Design the hand lever of a half-inch ball valve. Datum: the stem's axis at the shoulder on which the lever sits, z up.

The shoulder is 9.95 mm across. Above it stands an M7 end with two flats 5 mm apart, along the pipe when open, and a nut clamps the lever there. The valve's neck, 17.2 mm across, ends 0.3 mm below the datum. A lug on each side of it, across the pipe, is 4.4 mm wide, reaches 12.4 mm from the axis and spans z -8 to -4. Use them to stop the lever along the pipe (open) and 90 degrees clockwise (shut). It must also work turned end for end.

The hand pushes with 70 N at 100 mm. A soft cover, about 1.5 mm thick, goes round the hand end and must not pull off. With it, stay within 115 mm reach and z 18, and leave 15 mm for fingers above the socket, whose top is at z -13.1. Outdoor use; 200,000 a year.

At 200,000 a year one strip of steel can do everything in a progressive die: S355MC, 2.5 mm thick, with a zinc-flake coat for outdoors.

The hole has flats 5.05 mm apart, for little play on the stem. Two tabs bend down 8 mm from the hub, 10.3 mm from the axis, so they clear the neck and overlap the lug. One meets the lug when open, the other meets its opposite side when shut. Turned end for end, they use the other lug. The stop force is 7000 / 10.3 = 680 N.

A flat lever would leave too little room for fingers, so a 31 degree crank lifts the blade by 8.3 mm. At the foot of the crank the strip is 14.6 mm wide, and 70 N bends it sideways with about 70 MPa. The blade ends 99.3 mm out. It narrows to 11 mm and swells again to 14.4 mm near the tip, which locks the cover.

CAD program (FreeCAD, mm):

```python
"""Lever."""

import FreeCAD as App
import Part
from FreeCAD import Vector
from math import cos, hypot, radians, sin

LUG_W = 4.4
STEM_THREAD = 7
STEM_FLATS = 5
STEM_D = 9.95
LEVER_Z, SHEET, LEVER_W = 26.5, 2.5, 14.6
HOLE_PLAY, FLATS_PLAY = 0.2, 0.05  # a shaved hole; the lever has 0.6 degrees of play on the stem each way
HUB, FLARE = 8.3, 1.8
TAB_EDGE, TAB_TAPER, TAB_R, TAB_DROP, TAB_CORNER = 9, 0.7, 2, 8, 1.25
STOP_Z = 21.9  # the tabs taper, so they meet the lug at its top, close under the hub
CRANK_ANGLE, CRANK_R, CRANK_RISE = 31, 3, 8.3
WAIST, SWELL, TIP = (-75, 5.4, 25), (-87, 8.4, 24), (-107.5, 0, 5)  # corners of the blade: x, y, radius
TAB_INSIDE, TAB_ROOT = HUB + TAB_R, HUB - LEVER_W / 2
TAB_STOP = LUG_W / 2 - TAB_TAPER * (LEVER_Z - TAB_R - STOP_Z) / (TAB_DROP - TAB_R)
CRANK_X = -TAB_EDGE - TAB_ROOT
CRANK_MID = CRANK_R + SHEET / 2
CRANK_SLOPE = (CRANK_RISE - 2 * CRANK_MID * (1 - cos(radians(CRANK_ANGLE)))) / sin(radians(CRANK_ANGLE))
BLADE_X = CRANK_X - 2 * CRANK_MID * sin(radians(CRANK_ANGLE)) - CRANK_SLOPE * cos(radians(CRANK_ANGLE))


def closed_polygon(points):
    """A closed wire through the points."""
    return Part.makePolygon(points + points[:1])


def lever_blade():
    """The level part of the lever: it tapers to a waist and swells into an oval tip."""
    side = [(BLADE_X, LEVER_W / 2), WAIST[:2], SWELL[:2]]
    outline = [*side, TIP[:2], *[(x, -y) for x, y in reversed(side)]]
    wire = closed_polygon([Vector(x, y, CRANK_RISE) for x, y in outline])
    blade = Part.Face(wire).extrude(Vector(0, 0, SHEET))
    for x, _, radius in (WAIST, SWELL, TIP):
        corners = [e for e in blade.Edges if all(abs(v.X - x) < 0.01 for v in e.Vertexes)]
        blade = blade.makeFillet(radius, corners)
    return blade


def crank_path():
    """The middle of the sheet, from the blade down to the hub."""
    top, bottom = CRANK_RISE + SHEET / 2, SHEET / 2
    bends = [
        (CRANK_MID * sin(radians(a)), CRANK_MID * (1 - cos(radians(a))))
        for a in (CRANK_ANGLE / 2, CRANK_ANGLE)
    ]
    upper_half, upper_full = [Vector(BLADE_X + dx, 0, top - dz) for dx, dz in bends]
    lower_half, lower_full = [Vector(CRANK_X - dx, 0, bottom + dz) for dx, dz in bends]
    return Part.Wire([
        Part.Arc(Vector(BLADE_X, 0, top), upper_half, upper_full).toShape(),
        Part.LineSegment(upper_full, lower_full).toShape(),
        Part.Arc(lower_full, lower_half, Vector(CRANK_X, 0, bottom)).toShape(),
    ])


def lever_tab():
    """A stop tab, bent down beside the neck; its stop edge flares into the hub through the bend."""
    sections = []
    for share in (0, 0.25, 0.5, 0.75, 1):
        angle = radians(90 * share)
        centre = Vector(0, -HUB, -TAB_R)
        outward = Vector(0, -sin(angle), cos(angle))
        inside = centre + outward * TAB_R
        outside = centre + outward * (TAB_R + SHEET)
        edge = Vector(-TAB_EDGE, 0, 0)
        stop = Vector(FLARE - share * (FLARE + TAB_STOP), 0, 0)
        sections.append(closed_polygon([inside + edge, inside + stop, outside + stop, outside + edge]))
    bend = Part.makeLoft(sections, True, False, False, 8)
    outline = [
        (-TAB_EDGE, -TAB_R),
        (TAB_TAPER - TAB_EDGE, -TAB_DROP),
        (-TAB_STOP - TAB_TAPER, -TAB_DROP),
        (-TAB_STOP, -TAB_R),
    ]
    wire = closed_polygon([Vector(x, -TAB_INSIDE, z) for x, z in outline])
    leg = Part.Face(wire).extrude(Vector(0, -SHEET, 0))
    corners = [
        e for e in leg.Edges
        if abs(e.CenterOfMass.z + TAB_DROP) < 0.01 and abs(e.Vertexes[0].Y - e.Vertexes[-1].Y) > SHEET / 2
    ]
    return bend.fuse(leg.makeFillet(TAB_CORNER, corners))


def hub_outline():
    """The flat round the stem, between the crank and the two tabs."""
    rim = hypot(HUB, FLARE) * sin(radians(45))
    root = TAB_ROOT * sin(radians(45))
    near, rear = Vector(FLARE, -HUB, 0), Vector(HUB, -FLARE, 0)
    neck, tab_edge = Vector(CRANK_X, -LEVER_W / 2, 0), Vector(-TAB_EDGE, -HUB, 0)
    sides = Part.makePolygon([
        rear,
        Vector(HUB, TAB_EDGE, 0),
        Vector(0, LEVER_W / 2, 0),
        Vector(CRANK_X, LEVER_W / 2, 0),
        neck,
    ])
    return Part.Wire([
        Part.Arc(near, Vector(rim, -rim, 0), rear).toShape(),
        *sides.Edges,
        Part.Arc(neck, Vector(CRANK_X + root, -HUB + root, 0), tab_edge).toShape(),
        Part.LineSegment(tab_edge, near).toShape(),
    ])


flats = STEM_FLATS + FLATS_PLAY
stem_hole = Part.makeCylinder((STEM_THREAD + HOLE_PLAY) / 2, SHEET).common(
    Part.makeBox(STEM_D, flats, SHEET, Vector(-STEM_D / 2, -flats / 2, 0))
)
lever = Part.Face(hub_outline()).extrude(Vector(0, 0, SHEET)).cut(stem_hole)

# The near tab stops it open; the rear one stops it shut, on the same lug
tab = lever_tab()
lever = lever.fuse(tab).fuse(tab.mirror(Vector(0, 0, 0), Vector(1, 1, 0)))

crank_section = closed_polygon([
    Vector(BLADE_X, -LEVER_W / 2, CRANK_RISE),
    Vector(BLADE_X, LEVER_W / 2, CRANK_RISE),
    Vector(BLADE_X, LEVER_W / 2, CRANK_RISE + SHEET),
    Vector(BLADE_X, -LEVER_W / 2, CRANK_RISE + SHEET),
])
crank = crank_path().makePipeShell([crank_section], True, False)

result = lever.fuse(crank).fuse(lever_blade()).removeSplitter()
Part.show(result)
```
